This part carries six tube holders round a centrifuge's axis at 4,750 rpm. Heights are from the plane where the spindle's cone meets its cylinder.

- **Spindle:** below the plane, a cone at 30° to the axis, widening from 16 to 28 mm. Above it, a 15.96 mm cylinder with a 5 mm wide key standing 2 mm proud. An M10 thread starts at 26.6 mm, where a 20 mm disc spring presses down with about 700 N.
- **Holders:** evenly spaced, leaning 45° with their tips outward. Each hangs by a 44 mm collar, seated at 65 mm radius and 38.6 mm height. Below the collar the body is 35.92 mm across for 29 mm, with a 2 mm root radius.
- **Room:** a 280 mm mouth to lift out through. A boot 40 mm across reaches up to -17 mm.

Each loaded holder, 154 g centred at 90 mm, pulls outward with 3.4 kN. Keep stress below a third of yield. Users remove the part without tools and autoclave it at 121 °C. We need 1,000 a year.

Six pulls of 3.4 kN call for a strong, light ring that also survives the autoclave. I turn it from 6061-T6 bar, which needs no forging die at 1,000 a year. Cone and bore are cut in one chucking, so they run true to each other. The keyway is broached right through, because the rotor slides down over the key.

**Rim.** It leans at 45°, so every holder crosses it squarely and a shallow spot face makes a flat seat. It is 27 mm thick, which guides the holder along most of its cylinder. At 195 mm across, it keeps 7 mm of metal outside each 36 mm hole, thinning towards the lower edge.

**Seats.** A 40 mm relief, 2 mm deep, clears the holder's root radius. The collar bears on the ring outside it: 3,400 × cos 45° / 264 mm² = 9 MPa.

**Centre.** A 17 mm web joins the rim to a 40 mm hub. The hub's top lies level with the start of the thread, where the spring sits.

Peak stress is estimated at 67 MPa against a limit of 92 MPa, still to be tested.

The part in build123d (millimetres):

```python
"""Rotor. z = 0 is the hub's underside, 8.4 mm below the plane from which the brief gives heights.
SPINDLE_Z and ROTOR_Z are the heights of the spindle's lower end and of the hub's underside over the bench."""

from math import cos, radians, sin, tan
from build123d import *

UP, DOWN = (Align.CENTER, Align.CENTER, Align.MIN), (Align.CENTER, Align.CENTER, Align.MAX)


def polar(radius, angle):
    return radius * cos(radians(angle)), radius * sin(radians(angle))


SPINDLE_Z = 143
SPINDLE_D = 28
SPINDLE_BODY = 38
SEAT_D = 16
CONE = 30
KEY_B = 5
KEYWAY = 2.3
KEY_PLAY = 0.06
PLACES, TUBE_ANGLE, PLACE_R, PLACE_H = 6, 45, 65, 47
ROTOR_Z, HUB_D, HUB_H, WEB_Z = 183, 40, 35, 18
RIM_W, RIM_T, PLACE_D = 25, 27, 36  # from a hole's axis to the edge, along it, and its bore
SPOT_D, SPOT_DEPTH, RELIEF_D, RELIEF_DEPTH = 46, 0.5, 40, 2
CONE_TOP = SPINDLE_BODY + (SPINDLE_D - SEAT_D) / 2 / tan(radians(CONE))
HUB_CONE = SPINDLE_Z + CONE_TOP - ROTOR_Z
SEATS = [Rot(Z=90 + k * 360 / PLACES) * Pos(PLACE_R, 0, PLACE_H) * Rot(Y=-TUBE_ANGLE) for k in range(PLACES)]


def outline(*corners):
    """A face through corners (x, y) or (x, y, fillet radius)."""
    with BuildSketch() as sketch:
        with BuildLine():
            Polyline([c[:2] for c in corners], close=True)
        make_face()
        for x, y, radius in (c for c in corners if len(c) == 3):
            fillet(sketch.vertices().sort_by_distance((x, y))[0], radius)
    return sketch.sketch


def turned(*corners):
    """A body of revolution about z through corners (r, z) or (r, z, fillet radius)."""
    with BuildPart() as body:
        with BuildSketch(Plane.XZ):
            add(outline(*corners))
        revolve()
    return body.part


def rotor_profile():
    """Corners (r, z) of the rotor's underside and of its top, each from the hub outward."""
    along, across = Vector(polar(1, 90 + TUBE_ANGLE)), Vector(polar(1, TUBE_ANGLE))
    lip = Vector(PLACE_R, PLACE_H) + along * SPOT_DEPTH + across * RIM_W
    edge = lip - along * RIM_T
    foot = [p.X - (p.Y - z) / tan(radians(TUBE_ANGLE)) for p, z in zip((edge, lip), (WEB_Z, HUB_H))]
    under = [(HUB_D / 2, 0, 1), (HUB_D / 2, WEB_Z, 3), (foot[0], WEB_Z, 6), (edge.X - 4, edge.Y - 4)]
    top = [(foot[1], HUB_H, 6), (lip.X - 2, lip.Y - 2), (lip.X + 2, lip.Y - 2), (edge.X - 4, edge.Y + 4)]
    return under, top


under, top = rotor_profile()
with BuildPart() as rotor:
    add(turned((SEAT_D / 2, HUB_H), (SEAT_D / 2, HUB_CONE), (SEAT_D / 2 + HUB_CONE * tan(radians(CONE)), 0), *under, *top[::-1]))
    with Locations((SEAT_D / 2, 0)):
        Box(2 * KEYWAY, KEY_B + KEY_PLAY, HUB_H, align=UP, mode=Mode.SUBTRACT)
    with Locations(SEATS):
        Cylinder(SPOT_D / 2, 10, align=UP, mode=Mode.SUBTRACT)
        Cylinder(RELIEF_D / 2, RELIEF_DEPTH, align=DOWN, mode=Mode.SUBTRACT)
        Cylinder(PLACE_D / 2, 2 * RIM_T, align=DOWN, mode=Mode.SUBTRACT)

result = rotor.part
```
